- Sets the distance between the inner rings of two tapered roller bearings, 65 × 100 × 23 mm, on which a robot's levelling lever swings.
- Both inner rings sit on a 65.02 mm journal. Measured from the first ring's inner face, the second ring's face is nominally 30 mm away.
- The rings' faces run from the journal out to about 80 mm diameter; rollers and cages begin beyond that.
- The bearings' outer rings are pushed toward each other from outside, so this distance decides the preload. The fitter must be able to correct it for each machine.
- Clamping load through the rings: about 30 kN, steady. No motion against the rings.
- Grease all round, inside a sealed hub.
- Quantity: 300 a year.

This is a spacer in pure compression, and what matters is that its ends are flat, parallel and easy to correct. A plain ring turned from tube gives that. It is turned 30.6 mm long (+0.2/0), and the fitter laps one end until the preload is right; a longer sleeve means more preload. Lapping only shortens it, so it needs stock: the hub's seat (92 ± 0.3 mm deep) and the cover's spigot (16 ± 0.2 mm) can together ask for 0.5 mm more than the nominal 30 mm, and there a 30 mm sleeve would leave play in the bearings. The fitter has the end ground close to the measured gap and laps the rest. Grinding takes off that end's chamfers, so its edges are broken again, by 0.5 mm at most. The same tolerances can also ask for 0.5 mm less, a sleeve of 29.5 mm, and there the clamping load is missed: the journal ends only 0.2 mm short of the rings, so with a sleeve under 29.8 mm the keeper that clamps them rests on the journal's end instead. The designer of the trunnion that carries the journal is therefore asked to end it 1.5 mm sooner, which also leaves room for the tolerances of its own length and of the bearings' widths. The head of the screw in the journal's end lies only 1 mm deep, so its counterbore must move inward by the same 1.5 mm.

The bore is 65.2 mm, so it slides over the journal and the rings alone locate on it. The outside is 76 mm, which keeps it within the rings' faces and clear of the cages. With 0.5 mm chamfers, the end faces have 976 mm² left, so 30 kN press on them with 31 MPa. Mild steel S235 carries that easily and laps well, so hardening would only make the fitter's work slower. It is oiled against rust in store; grease protects it after that.

The part in build123d (millimetres):

```python
"""Lever sleeve. Between the cones of the face-to-face pair; its length is lapped to set the preload."""

from build123d import *

WRIST_BEARING = (65, 100, 23)


def turned(profile):
    """A solid of revolution about Z through corners (diameter, z) or (diameter, z, chamfer)."""
    points = []
    for before, corner, after in zip(profile[-1:] + profile, profile, profile[1:] + profile[:1]):
        here = Vector(corner[0] / 2, 0, corner[1])
        points += [here + (Vector(p[0] / 2, 0, p[1]) - here).normalized() * corner[2] for p in (before, after)] if len(corner) > 2 else [here]
    return Solid.revolve(Face(Wire.make_polygon(points)), 360, Axis.Z)


def solid(profile):
    with BuildPart() as part:
        add(turned(profile))
    return part.part


LEVER_SPACER = 30
LAP_STOCK = 0.6  # the hub's seat and the cover's spigot can ask for 0.5 more than the nominal length
inside = WRIST_BEARING[0] + 0.2
outside = 76
length = LEVER_SPACER + LAP_STOCK  # as turned, +0.2/0
edge = 0.5

result = solid([(inside, 0, edge), (outside, 0, edge), (outside, length, edge), (inside, length, edge)])
```
